- Job: carry the fixed electrode set of a vacuum capacitor from its end cap, lead 45 A rms at 13.56 MHz into it, and close the cap's centre hole vacuum-tight.
- Datum: outer face of the cap's floor, positive into the vessel.
- Cap: floor from 0 to 1.5 mm, with an 8 mm hole on the axis.
- Electrode plate: flat boss face at 18 mm, 12 mm bore from there to 28.5 mm, with a 0.5 mm chamfer at its mouth.
- The plate and its cylinders weigh about 0.3 kg. Nothing moves.
- Outside the cap, 12 mm of length is free.
- Inside is 1e-7 mbar, outside is air. The joints are made at 800 °C, and the vessel is baked at 250 °C.
- 1,000 a year.

The part has to set the plate's distance from the cap, conduct, and seal. I turn it from oxygen-free copper, which suits the vacuum and the furnace.

The body is 17.5 mm in diameter and 16.5 mm long. Its two shoulders rest on the cap's inner face and the plate's boss, so the spacing needs no jig. At 13.56 MHz the current runs in an 18 µm skin. Round a 55 mm circumference that is about 0.3 mΩ, or 0.6 W at 45 A.

A 7.95 mm end passes through the cap and an 11.95 mm spigot enters the plate. Both leave 0.025 mm a side for braze. The spigot is 10 mm long, so it ends 0.5 mm inside the plate's far face, and its chamfer helps it in. The outer end stands 10 mm proud as a rounded nub, which is silvered.

CAD program (build123d, mm):

```python
"""Stem. Carries the fixed plate and its current; its outer end is the nub."""

from build123d import *

FIT = 0.05  # comes off the shaft in braze joints and sliding fits
CHAMFER = 0.5
CAP_WALL = 1.5
NUB_D, NUB_L = 8, 10
STEM_D, SPIGOT_D, SPIGOT_L = 17.5, 12, 10
FIXED_Z = 23
BOSS_L = 5
STEM_L = FIXED_Z - BOSS_L
UP = (Align.CENTER, Align.CENTER, Align.MIN)
DOWN = (Align.CENTER, Align.CENTER, Align.MAX)


def rim(piece, z):
    """The largest round edge of a piece at that height."""
    return piece.edges().filter_by(GeomType.CIRCLE).filter_by_position(Axis.Z, z - 0.01, z + 0.01).sort_by(SortBy.RADIUS)[-1]


nub = (NUB_D - FIT) / 2
with BuildPart() as stem:
    with Locations((0, 0, CAP_WALL)):
        Cylinder(STEM_D / 2, STEM_L - CAP_WALL, align=UP)
        Cylinder(nub, CAP_WALL + NUB_L, align=DOWN)
    with Locations((0, 0, STEM_L)):
        Cylinder((SPIGOT_D - FIT) / 2, SPIGOT_L, align=UP)
    fillet(rim(stem, -NUB_L), NUB_D / 2 - CHAMFER)
    chamfer(rim(stem, STEM_L + SPIGOT_L), CHAMFER)

result = stem.part
```
